Welders in thick gloves pull this knob to release the tilt lock of a bench machine, then let it snap back.

Distances run outward from the end face of the guide sleeve, which is 20 mm across with a 5.2 mm hole:

- The lock's stem is 4.96 mm wide and reaches out to 14 mm. It has a 2 mm cross hole at 3.5 mm for a pin 16 mm long.
- In the locked position the knob rests on the sleeve's face and so sets the depth of the lock.
- Travel is 9 mm, against a spring of 9 to 23 N.
- A 25 mm handle stands parallel to the stem, 50 mm away between centres. Fingers need room between the two.

It gets knocked, dropped on and spattered. One per machine, 400 a year.

Gloved fingers need an edge to hook behind more than a surface to pinch. The knob is a 35 mm disc, 9 mm thick, on an 18 mm neck. That leaves a rim 8.5 mm deep, held 7 mm off the sleeve, and 20 mm of free space to the handle.

The neck's end face takes the snap against the sleeve each time, and the knob gets knocked, so it is steel and not a moulded plastic knob. A mould would not pay at 400 a year either. Free-cutting steel suits a part that is all turning and drilling, and chrome keeps rust off and lets spatter be brushed away.

The 5 mm bore goes right through and fits the stem closely. The stem ends 2 mm inside the outer face, so it can't catch a glove. The 2 mm cross hole lies in the middle of the neck, 3.5 mm up, where the 16 mm pin stays 1 mm below the surface at both ends.

The model, in CadQuery:

```python
"""Index knob."""

import cadquery as cq

STEM_D = 5
KNOB_D = 35
KNOB_T = 9
KNOB_NECK_D = 18
KNOB_NECK = 7
KNOB_PIN_D = 2

top = KNOB_NECK + KNOB_T

# The half section, with its chamfers
knob = (
    cq.Workplane("XZ")
    .polyline(
        [
            (STEM_D / 2, 0.3),
            (STEM_D / 2 + 0.3, 0),
            (KNOB_NECK_D / 2 - 0.5, 0),
            (KNOB_NECK_D / 2, 0.5),
            (KNOB_NECK_D / 2, KNOB_NECK),
            (KNOB_D / 2 - 1, KNOB_NECK),
            (KNOB_D / 2, KNOB_NECK + 1),
            (KNOB_D / 2, top - 1),
            (KNOB_D / 2 - 1, top),
            (STEM_D / 2 + 0.3, top),
            (STEM_D / 2, top - 0.3),
        ]
    )
    .close()
    .revolve(360, (0, 0), (0, 1))
)

# Cross hole for the pin
pin = (
    cq.Workplane("YZ", origin=(0, 0, KNOB_NECK / 2))
    .circle(KNOB_PIN_D / 2)
    .extrude(KNOB_D, both=True)
)

result = knob.cut(pin)
```
